A mower's engine turns at 3,000 rpm and drives a 1,000 W generator that needs 5,000 rpm, through one A-section V-belt (13 × 8 mm). The engine's pulley has a 125 mm pitch diameter. Design the pulley on the generator. Its shaft is 17 mm in diameter and 21 mm long from a 24 mm shoulder, which is the datum; the belt's middle runs 11 mm from that shoulder. A 5 × 5 × 16 mm key carries the torque. An M8 bolt in the shaft's end, with a 28 mm washer, holds the pulley against the shoulder. It runs in a closed guard under the deck, warm and dusty. One per machine makes 1,000 a year.

Speed ratio fixes the pitch diameter: 125 × 3,000 / 5,000 = 75 mm. The torque is only 1,000 W / 524 rad/s = 1.9 N m, a belt pull of 51 N, so strength decides nothing. Aluminium 6061-T6 keeps the weight on the generator's bearings low and turns quickly.

A V-belt's sides close up as it bends round a small pulley. The groove is therefore 34°, as ISO 4183 gives for this diameter. It is 13 mm wide at the top and 12 mm deep, so the 8 mm belt wedges on its flanks and never touches the bottom.

The body is 22 mm wide, which centres the groove at 11 mm and stands 1 mm past the shaft's end, so the washer clamps the pulley. Groove and bore are cut in one chucking to run true at 5,000 rpm; the keyway is broached afterwards.

The model, in CadQuery:

```python
"""Generator pulley. The origin is on the axis at the groove's middle, 11 mm from the shaft's shoulder; both faces are alike."""

import math
import cadquery as cq

KEYWAYS = {17: (5, 2.3), 20: (6, 2.8), 25: (8, 3.3)}  # DIN 6885, by bore: width, and depth in the hub
BELT_W = 13
BELT_CORD = 3.3
ENGINE_PULLEY = 125
GENERATOR_PULLEY = 75
PULLEY_W = 22
PULLEY_GROOVE = 12
GROOVE_ANGLES = {ENGINE_PULLEY: 38, GENERATOR_PULLEY: 34}  # ISO 4183, by pitch diameter: the belt's vee closes as it bends
GENERATOR_SHAFT = 17


def keyway(bore, length):
    """The keyway of a hub's bore, toward +x."""
    width, depth = KEYWAYS[bore]
    return cq.Workplane("XY").box(bore / 2 + depth, width, length, centered=(False, True, True))


pitch_d = GENERATOR_PULLEY
bore = GENERATOR_SHAFT

r, w, root = pitch_d / 2 + BELT_CORD, PULLEY_W / 2, BELT_W / 2 - PULLEY_GROOVE * math.tan(math.radians(GROOVE_ANGLES[pitch_d] / 2))
half = [(r - PULLEY_GROOVE, root), (r, BELT_W / 2), (r, w - 0.5), (r - 0.5, w), (bore / 2 + 0.5, w), (bore / 2, w - 0.5)]
pulley = (
    cq.Workplane("XZ")
    .polyline(half + [(x, -z) for x, z in half[::-1]])
    .close()
    .revolve(360, (0, 0), (0, 1))
    .cut(keyway(bore, PULLEY_W))
)

result = pulley
```
